A robotic mower charges through two bare plates at the front corners of its bumper, and this is one of them.

Take the plate's middle as datum. The soft bumper is round there, a vertical cylinder, and the plate's face must follow a radius of 118 mm. The bumper's band leaves room for 28 mm of height and 75 mm along the curve. A sprung contact on the dock meets the datum, with errors of up to 5 mm in height and 25 mm along the curve either way. It brings 2 A at 29.4 V and slides a little at each docking.

An M4 stud is welded to the back, 7.5 degrees from the middle, and draws the plate against the bumper. Rain, fertiliser and wet grass reach it all season. The yearly number is 12,000.

The surface has to stay bare and still conduct after months of rain, which rules out plated steel, because the dock's contact would rub through the plating. Stainless 304 costs some conductivity, but at 2 A through 1 mm sheet that does not matter, and the stud welds to it.

The plate is blanked, then rolled to an outside radius of 118 mm. It spans 30 degrees, or 62 mm along the curve, and is 18 mm high. From the middle that gives 31 mm along and 9 mm up or down, against errors of 25 and 5 mm, so the contact still lands on the plate at the worst corner.

The corners are rounded to 3.5 mm, so they neither cut the soft bumper nor catch a hand. Tumbling takes the burr off the edges.

The model, in FreeCAD:

```python
"""Contact plate. The origin is on the axis of its curve; the middle of its face, the datum, is at x = 118, and z points up."""

import FreeCAD as App
import Part
from FreeCAD import Vector

CONTACT_R = 118
CONTACT_SWEEP = 30
CONTACT_HEIGHT = 18
CONTACT_T = 1
CONTACT_CORNER = 3.5

base = Vector(0, 0, -CONTACT_HEIGHT / 2)
axis = Vector(0, 0, 1)

outer = Part.makeCylinder(CONTACT_R, CONTACT_HEIGHT, base, axis, CONTACT_SWEEP)
inner = Part.makeCylinder(CONTACT_R - CONTACT_T, CONTACT_HEIGHT, base, axis, CONTACT_SWEEP)
plate = outer.cut(inner)
plate.rotate(Vector(0, 0, 0), axis, -CONTACT_SWEEP / 2)

# The four corner edges run through the thickness
corners = [e for e in plate.Edges if abs(e.Length - CONTACT_T) < 0.001]
plate = plate.makeFillet(CONTACT_CORNER, corners)

result = plate
Part.show(result)
```
